- Cools an 11.5 W chip on a plug-in card. Air at 55 °C blows along x at 2 m/s; the chip's limit is 105 °C.
- Datum: x from the card's bracket end, y from its fingers' edge, heights from the board's top.
- Chip: bare die 15 mm square at (59.85, 42.8). With its pad, it sets the sink's underside at 2.3 mm.
- Clamps: 3.2 mm holes at (44.5, 20.8) and (75.2, 64.8), each with a 4.6 mm spring of 13 N under a 5 mm head.
- Four feet with 2.05 mm shanks press in at (38, 29.6), (90.5, 29.6), (33, 51.6) and (80.5, 51.6).
- Keep clear: jacks up to x 25.1 from y 18.7 to 58.5; a bracket screw, 2.8 mm high, with its washer up to x 9.2 from y 60 to 66; a bar's face at y 17.4; inductors beyond x 105 at y below 29 and 36.5 to 47, and beyond x 102.5 at y 56 to 63.
- Board edge y 68.9; height limit 14.47 mm.
- 200,000 a year.

With 50 K to spend on 11.5 W, the sink must spread far beyond the die. It covers 102.5 x 49.7 mm, with bays milled out round the jacks and inductors. Twelve fins run along the air. At about 78 mm long and 8.6 mm high they give 16,100 mm², which is 29 K at an assumed 25 W/m²K. The chip's temperature still has to be tested.

Straight fins suit an extrusion in 6063-T6, sawn to length and black anodised. The gaps are 3.1 mm wide at the root, so they are 2.8 times as deep as wide and the die's tongues stay stout. Fins taper from 1.3 to 1.0 mm.

A 4.6 mm spring doesn't fit in a 3.1 mm gap, so two fins are cut away for 7.5 mm round each clamp. The feet's 2 mm holes sit mid-gap and need no such clearing. Bay corners have a 2.1 mm radius for the cutter.

CAD program (CadQuery, mm):

```python
"""Heat sink. x and y from the brief's datum, z from the sink's underside, 2.3 mm above the board's top."""

import cadquery as cq

BOARD_L = 152.4
HOLE_D = 3.2
SINK_H, BASE_T = 10.3, 1.7
FINS, FIN_Y, FIN_PITCH, FIN_ROOT, FIN_TIP, ROOT_R = 12, 18.6, 4.4, 1.3, 1, 0.4
SINK_Y = (FIN_Y - FIN_ROOT / 2, FIN_Y + (FINS - 1) * FIN_PITCH + FIN_ROOT / 2)
SINK_X = (11, 113.5)
SINK_BAYS = (  # cut away round the jacks and three inductors: floor x, from y, to y
    (29, 10, 61), (104, 10, 30), (104, 35.2, 48.2), (101.5, 54.8, 64.2))
BAY_R = 2.1
PUSH_PINS = [(x, FIN_Y + (gap + 0.5) * FIN_PITCH) for x, gap in ((44.5, 0), (75.2, 10))]
REST_PINS = [(x, FIN_Y + (gap + 0.5) * FIN_PITCH) for x, gap in ((38, 2), (90.5, 2), (33, 7), (80.5, 7))]
CHIP_AT = tuple((a + b) / 2 for a, b in zip(*PUSH_PINS))  # midway between the springs
CLEARING_L = 7.5
REST_D = 2


def sink_section():
    """The extruded profile, in y and z."""
    points = [(SINK_Y[0], 0)]
    for k in range(FINS):
        y = FIN_Y + k * FIN_PITCH
        points += [
            (y - FIN_ROOT / 2, BASE_T),
            (y - FIN_TIP / 2, SINK_H),
            (y + FIN_TIP / 2, SINK_H),
            (y + FIN_ROOT / 2, BASE_T),
        ]
    return points + [(SINK_Y[1], 0)]


# fin tips and the roots between fins are rounded, the outermost roots are not
rounded_edges = cq.selectors.BoxSelector(
    (SINK_X[0], SINK_Y[0] + 0.05, BASE_T / 2),
    (SINK_X[1], SINK_Y[1] - 0.05, SINK_H + 1),
)
sink = (
    cq.Workplane("YZ", origin=(SINK_X[0], 0, 0))
    .polyline(sink_section())
    .close()
    .extrude(SINK_X[1] - SINK_X[0])
    .edges("|X")
    .edges(rounded_edges)
    .fillet(ROOT_R)
)

for floor, y0, y1 in SINK_BAYS:
    end = 0 if floor < CHIP_AT[0] else BOARD_L
    bay = (
        cq.Workplane("XY")
        .center((floor + end) / 2, (y0 + y1) / 2)
        .rect(abs(end - floor), y1 - y0)
        .extrude(SINK_H)
        .edges("|Z")
        .fillet(BAY_R)
    )
    sink = sink.cut(bay)

# two fins cleared round each push pin
clearings = (
    cq.Workplane("XY", origin=(0, 0, BASE_T))
    .pushPoints(PUSH_PINS)
    .rect(CLEARING_L, 2 * FIN_PITCH)
    .extrude(SINK_H)
)
push_holes = cq.Workplane("XY").pushPoints(PUSH_PINS).circle(HOLE_D / 2).extrude(SINK_H)
rest_holes = cq.Workplane("XY").pushPoints(REST_PINS).circle(REST_D / 2).extrude(SINK_H)

result = sink.cut(clearings).cut(push_holes).cut(rest_holes)
```
